- Shuts an opening above a pair of gears, so that fingers and spatter stay out.
- Datum: the spindle's axis, on the underside of the frame's 3 mm top; front is -y.
- The opening runs from x -42 into the bend of the left wall, as far as the bend's middle (x -77.6 on the inside), and from y -56 to -21. The underside is flat as far as x -75.5.
- A motor bracket is screwed to the same underside with M4 at (-67, -2.5) and (-28.5, -58). It shifts by up to 1.6 mm when the gears are set. Its feet may stand up to 1.5 mm off the underside.
- A bearing flange, 64 mm across, sits round the axis.
- No load but a finger's push.
- 3,000 a year.

The bracket's two screws already stand on either side of the opening, so the cover needs no fastening of its own. A flat plate of 1.2 mm DC01 is clamped between frame and bracket feet, with two 4.5 mm holes. It moves with the bracket when the gears are set, and overlaps the opening by about 4 mm or more on the flat sides.

The outline has six corners. It runs from x -75 to -21 and from y -65 to 5, to take in both screws, and slants past the bearing flange with about 9 mm to spare.

At the left it stops 0.5 mm short of the bend so that it lies flat. That leaves a slit of about 3 mm at the wall: too narrow for a finger, though fine dust can pass, and so can spatter beads of 1 to 2 mm. A bead of heat-resistant silicone therefore closes the slit from above, 35 mm long and at least 5 mm wide, so that it laps onto plate and bend by about 1 mm each. It is laid once the gears are set; whenever they are reset, it is cut out first and laid anew.

Laser cutting gives the shape in one step. The corners are rounded by 2 mm, and the plate is blackened.

CAD program (build123d, mm):

```python
"""Mesh cover. Its upper face, at z = 1.2, lies against the frame's underside; x and y are from the spindle's axis."""

from build123d import *

CLEAR = {3: 3.4, 4: 4.5, 5: 5.5, 6: 6.6}  # clearance holes, medium
BRACKET_X = (-76.5, -44)
BRACKET_Y = (-65, -18)
LEG_X = -74
LEG_W = 14
LEG_HOLE = 15.5
BRACKET_SCREWS = [(LEG_X + LEG_W / 2, BRACKET_Y[1] + LEG_HOLE), (BRACKET_X[1] + LEG_HOLE, BRACKET_Y[0] + LEG_W / 2)]
COVER_T, COVER_R = 1.2, 2  # the mesh cover shuts the frame's opening from below, and lies between the frame and the bracket's feet
COVER = [(-75, -65), (-21, -65), (-21, -50), (-38, -17), (-58, 5), (-75, 5)]  # silicone closes the slit at the wall, once the gears are set

with BuildPart() as cover:
    with BuildSketch() as plate:
        Polygon(*COVER, align=None)
        fillet(plate.vertices(), COVER_R)
        with Locations(*BRACKET_SCREWS):
            Circle(CLEAR[4] / 2, mode=Mode.SUBTRACT)
    extrude(amount=COVER_T)

result = cover.part
```
